Design the top cover of a parcel robot's body, on which its tipping tray rests when level with up to 5 kg aboard. From the floor under the axle's middle (X ahead, Y left), it meets the lower half at Z 71 on a 480 x 376 mm outline with a 2.5 mm high locating lip, and is held by vertical M4 threads whose tops lie at Z 74, at (±65, 178), (-65, -178), (120, -178) and, at radius 230, 33° either side of X at both ends; the tray's underside is at Z 145, free for supports at (±187, ±58), and its lowest ribs reach Z 139, and the frame that carries it Z 137, within X ±135 and Y ±90. Two 8 mm arms at X 62 and 122 swing through the roof between Y -130 and 28, leaning back up to 2.4 mm under load, and no opening there may admit a 12 mm finger; wheels reach Z 76 outside Y ±163, a charging fork enters at the rear, over the lower half's 82 mm wide window, up to Z 90, three 8 mm lamps and a 12 mm button go at the front, dust must stay out, and 2,000 are needed yearly.

At 2,000 a year, one PC-ABS moulding can form roof, tray posts and guards together. The roof lies at Z 132, 5 mm under the tray's frame and 7 mm under its ribs, and six ribs 6 mm deep stiffen it between and beside the arm slots.

The slots are 11.8 mm wide, just under the finger. They sit 1 mm behind the arms' middles, which leaves 2.9 mm behind each arm for its lean and 0.9 mm ahead. Four hollow posts, 17 mm across and 8 mm high, take rubber tips that fill the last 5 mm to the tray.

Screws through the roof would be over 60 mm long. Instead, eight flutes, open outward so that the mould needs no slides, lead down to Z 77, where short M4 screws suffice. The wheel arches have flat tops at Z 84, 8 mm over the wheels. Thin walls carry on above the wheel wells, and another parts off the room behind the charging window.

Bare, the two arm slots would let dust in through 11.8 x 197 mm each. So a pair of brush strips is stuck under the roof along each slot, with bristles that reach 7 mm in from its edges and overlap by 2.2 mm. They are fine nylon in a thin row, since an arm that leans back 2.4 mm leaves them only 0.5 mm behind it. Some fine dust will still pass them. The walls above the wheel wells would leave 3 mm open if they ended over the lip, at Z 74; they go down to Z 71.5, notched round the lip, and leave 0.5 mm.

That closes the cover alone: the lower half still lets dust in through its axle slots, 24 mm wide round 20 mm hubs, through the castors' openings in its floor, and under the wall behind the charging window, which ends at Z 74 to stay clear of the contacts. Its designer is asked to seal all three, the last with foam that reaches up to that wall.

The model, in CadQuery:

```python
"""Upper shell."""

import math
import cadquery as cq

CLEAR = {3: 3.4, 4: 4.5, 5: 5.5, 6: 6.6}  # clearance holes, ISO 273 medium
LENGTH, WIDTH, CORNER_R = 480, 376, 70  # at the seam; the ends are arcs about the turning centre
SEAM_Z = 71
TOP_Z = 132
WALL, DRAFT = 3, 1.5
SHOULDER_R = 18
INSIDE_R, RIB_ROOT_R = WALL / 2, WALL / 4  # where walls meet inside, and at the roots of ribs
SHUT_OFF = 3  # the sides of the charging window lean so much, for the mould's halves to shut on
LIP_W, LIP_H, LIP_PLAY = 1.4, 2.5, 0.2  # the lower shell's lip locates the upper one
FLUTE_W, FLUTE_Z, FLUTE_INSET, FLUTE_BLEND = 14, 77, 10, 1.5  # flutes that lead down to the shell screws
FLUTE_THIN = 0.75  # their walls are this share of the shell's, so that their rims don't sink
SIDE_FLUTES = [(-65, 1), (65, 1), (-65, -1), (120, -1)]  # x and side
END_FLUTE_ANGLE = 33
ARCH_W, ARCH_TOP_W, ARCH_Z, ARCH_R = 90, 52, 84, 18  # a flat top, and shoulders that slope down to the seam
WELL_Y = 161
WELL_R = 6
GUARD_T, GUARD_Z = 1.2, SEAM_Z + LIP_H + 0.5  # the lower shell's wheel wells go on here as thin walls, against what the wheels throw up
GUARD_FOOT_Z = SEAM_Z + 0.5  # inside the lip these walls reach down so far, against dust
WINDOW_W = 82
WINDOW_Z1 = 94
WINDOW_R = 2
NOTCH_DEPTH = 20  # the room cut for the charging window is so long, across the wall
BAFFLE_X, BAFFLE_Y = -193, WINDOW_W / 2 + 4  # a wall from the roof shuts the body off behind that window
BAFFLE_R = 2
POST_X, POST_Y, POST_D, POST_H, POST_FOOT_R = 187, 58, 17, 8, 1.5
TIP_STEM_D = 6
ARM_XS = (62, 122)
SLOT_W, SLOT_Y0, SLOT_Y1, SLOT_LEAD_IN = 11.8, -165, 32, 0.8  # too narrow for a 12 mm finger; brush strips stuck under the roof close them to dust
SLOT_R = 2
SLOT_SETBACK = 1  # the load lies behind the arms and leans them back, so the slots leave more room behind them than ahead
SLOT_XS = [x - SLOT_SETBACK for x in ARM_XS]
LAMP_PLACES, LAMP_D = [(198, y) for y in (-25, 0, 25)], 8
BUTTON_X, BUTTON_D = 212, 12
ROOF_RIB_XS, ROOF_RIB_L, ROOF_RIB_T, ROOF_RIB_H = (-160, -100, -30, 30, 92, 160), 270, 1.8, 6


def at_z(z):
    return cq.Workplane("XY", origin=(0, 0, z))


def outline(z, inset=0.0):
    """Straight sides, arched ends and round corners, set in evenly from the given sizes."""
    corner_y = WIDTH / 2 - CORNER_R
    corner_x = math.sqrt((LENGTH / 2 - CORNER_R) ** 2 - corner_y**2)
    side = WIDTH / 2 - inset
    angle = math.atan2(corner_y, corner_x)
    end_x = (LENGTH / 2 - inset) * math.cos(angle)
    end_y = (LENGTH / 2 - inset) * math.sin(angle)
    return (
        at_z(z)
        .moveTo(-corner_x, -side)
        .lineTo(corner_x, -side)
        .tangentArcPoint((end_x, -end_y), relative=False)
        .tangentArcPoint((end_x, end_y), relative=False)
        .tangentArcPoint((corner_x, side), relative=False)
        .lineTo(-corner_x, side)
        .tangentArcPoint((-end_x, end_y), relative=False)
        .tangentArcPoint((-end_x, -end_y), relative=False)
        .tangentArcPoint((-corner_x, -side), relative=False)
        .close()
    )


def creases(part, low, high):
    """The edges at which two faces meet at an angle, with their middle between two heights."""

    def is_crease(edge):
        if edge.Length() <= 0.01:
            return False
        middle = edge.positionAt(0.5)
        if not low < middle.z < high:
            return False
        sides = [face.normalAt(middle) for face in edge.ancestors(part.val(), "Face").Faces()]
        return math.degrees(sides[0].getAngle(sides[-1])) > 30

    return part.edges().filter(is_crease)


def shell_screw_places():
    """The eight shell screws, each with its X pointing out through the wall."""
    sides = [
        cq.Location((x, side * (WIDTH / 2 - FLUTE_INSET), 0), (0, 0, 1), 90 * side)
        for x, side in SIDE_FLUTES
    ]
    ends = [
        cq.Location((0, 0, 0), (0, 0, 1), turn + side * END_FLUTE_ANGLE)
        * cq.Location((LENGTH / 2 - FLUTE_INSET, 0, 0))
        for turn in (0, 180)
        for side in (-1, 1)
    ]
    return sides + ends


def flute_outline(z, width):
    """At each shell screw a U that opens outward."""
    places = [place * cq.Location((FLUTE_INSET, 0, 0)) for place in shell_screw_places()]
    return at_z(z).pushPoints(places).slot2D(2 * FLUTE_INSET + width, width)


def upper_body(inset):
    body = (
        outline(SEAM_Z, inset)
        .extrude(TOP_Z - SEAM_Z - inset, taper=DRAFT)
        .edges(">Z")
        .fillet(SHOULDER_R - inset)
    )
    flutes = flute_outline(FLUTE_Z - inset, FLUTE_W + 2 * FLUTE_THIN * inset).extrude(TOP_Z - SEAM_Z, taper=-1)
    body = body.cut(flutes)
    if not inset:  # each flute's rim runs over the shoulder and down both sides
        flute_solids = flutes.solids().vals()

        def on_rim(edge):
            if edge.BoundingBox().zmin <= TOP_Z - SHOULDER_R - 1:
                return False
            middle = cq.Vertex.makeVertex(*edge.positionAt(0.5).toTuple())
            return any(flute.distance(middle) < 0.01 for flute in flute_solids)

        body = body.edges().filter(on_rim).fillet(FLUTE_BLEND)
    post_r = POST_D / 2 - inset
    posts = at_z(TOP_Z - inset).rarray(2 * POST_X, 2 * POST_Y, 2, 2).circle(post_r).extrude(POST_H, taper=5)
    return (
        body.union(posts)
        .edges("%CIRCLE")
        .filter(lambda edge: abs(edge.radius() - post_r) < 0.01 and abs(edge.Center().z - TOP_Z + inset) < 0.01)
        .fillet(POST_FOOT_R + inset)
    )


def upper_notches():
    """The tops of the wheel arches and of the charging window."""
    arches = (
        cq.Workplane("XZ", origin=(0, -WELL_Y, 0))
        .polyline([
            (ARCH_W / 2, SEAM_Z),
            (ARCH_TOP_W / 2, ARCH_Z),
            (-ARCH_TOP_W / 2, ARCH_Z),
            (-ARCH_W / 2, SEAM_Z),
        ])
        .close()
        .extrude(WIDTH / 2 + 10 - WELL_Y)
        .edges("|Y and >Z")
        .fillet(ARCH_R)
        .mirror("XZ", union=True)
    )
    # the window is that wide at the seam, and narrows all round toward its closed end
    start_z = SEAM_Z - WALL
    window = (
        at_z(start_z)
        .center(WALL - LENGTH / 2, 0)
        .rect(NOTCH_DEPTH, WINDOW_W + 2 * WALL * math.tan(math.radians(SHUT_OFF)))
        .extrude(WINDOW_Z1 - start_z, taper=SHUT_OFF)
        .edges("|X and >Z")
        .fillet(WINDOW_R)
    )
    return arches.union(window)


def well_outline(z, inset):
    y = WELL_Y + ARCH_W / 2
    return (
        at_z(z)
        .pushPoints([(0, -y), (0, y)])
        .rect(ARCH_W - 2 * WELL_R, ARCH_W - 2 * WELL_R)
        .offset2D(WELL_R + inset)
    )


def baffle_outline(z, inset):
    """The room behind the charging window."""
    return (
        at_z(z)
        .center(BAFFLE_X - LENGTH / 8, 0)
        .rect(LENGTH / 4 - 2 * BAFFLE_R, 2 * BAFFLE_Y - 2 * BAFFLE_R)
        .offset2D(BAFFLE_R + inset)
    )


def slot_outline(z):
    return (
        at_z(z)
        .pushPoints([(x, (SLOT_Y0 + SLOT_Y1) / 2) for x in SLOT_XS])
        .rect(SLOT_W - 2 * SLOT_R, SLOT_Y1 - SLOT_Y0 - 2 * SLOT_R)
        .offset2D(SLOT_R)
    )


def upper_room():
    """The hollow above the lip, which the guards part in four."""
    height = TOP_Z - GUARD_Z
    outer, inner = [
        well_outline(GUARD_Z, inset)
        .extrude(height, taper=taper)
        .union(baffle_outline(GUARD_Z, inset).extrude(height, taper=taper))
        for inset, taper in (((WALL + GUARD_T) / 2, -1), ((WALL - GUARD_T) / 2, 1))
    ]
    room = (
        upper_body(WALL)
        .cut(cq.Workplane("XY").box(2 * LENGTH, 2 * WIDTH, 2 * GUARD_Z))
        .cut(outer.cut(inner))
    )
    room = creases(room, GUARD_Z + 1, TOP_Z).filter(lambda edge: not edge.IsClosed()).fillet(INSIDE_R)
    roof_z = TOP_Z - WALL
    ribs = (  # ribs under the roof
        at_z(roof_z)
        .pushPoints([(x, 0) for x in ROOF_RIB_XS])
        .slot2D(ROOF_RIB_L, ROOF_RIB_T, 90)
        .extrude(-ROOF_RIB_H, taper=1)
    )
    x, y = max(ROOF_RIB_XS) + ROOF_RIB_T, ROOF_RIB_L / 2 + 1
    return (
        room.cut(ribs)
        .edges(cq.selectors.BoxSelector((-x, -y, roof_z - 0.01), (x, y, roof_z + 0.01)))
        .fillet(RIB_ROOT_R)
    )


def guard_feet():
    """The walls above the wheel wells go on down to the lower shell, but for a notch round its lip."""
    outer, inner = [
        well_outline(GUARD_Z, inset).extrude(GUARD_FOOT_Z - GUARD_Z, taper=taper)
        for inset, taper in (((WALL + GUARD_T) / 2, 1), ((WALL - GUARD_T) / 2, -1))
    ]
    y = WIDTH / 2 - (WALL + LIP_PLAY) + ARCH_W / 2
    beyond = (  # the lip, and all outside it
        cq.Workplane("XY").pushPoints([(0, -y), (0, y)]).box(2 * ARCH_W, ARCH_W, 2 * TOP_Z)
    )
    return outer.cut(inner).cut(beyond)


shell = (
    upper_body(0)
    .cut(upper_room())
    .cut(outline(SEAM_Z, WALL - LIP_W - LIP_PLAY).extrude(GUARD_Z - SEAM_Z, taper=DRAFT))
    .union(guard_feet())
    .cut(upper_notches())
)
lamps_and_button = (
    at_z(TOP_Z - WALL)
    .pushPoints(LAMP_PLACES)
    .circle(LAMP_D / 2 + 0.1)
    .pushPoints([(BUTTON_X, 0)])
    .circle(BUTTON_D / 2 + 0.1)
    .extrude(WALL, taper=-1)
)
shell = (
    shell.cut(slot_outline(TOP_Z - WALL).extrude(WALL, taper=-1))
    .cut(lamps_and_button)
    .cut(slot_outline(TOP_Z - SLOT_LEAD_IN).extrude(SLOT_LEAD_IN, taper=-45))
)
shell = (
    shell.copyWorkplane(at_z(TOP_Z + POST_H))
    .rarray(2 * POST_X, 2 * POST_Y, 2, 2)
    .hole(TIP_STEM_D, 2 * WALL)
)
shell = (
    shell.copyWorkplane(at_z(FLUTE_Z))
    .pushPoints(shell_screw_places())
    .hole(CLEAR[4], 2 * WALL)
)

result = shell
```
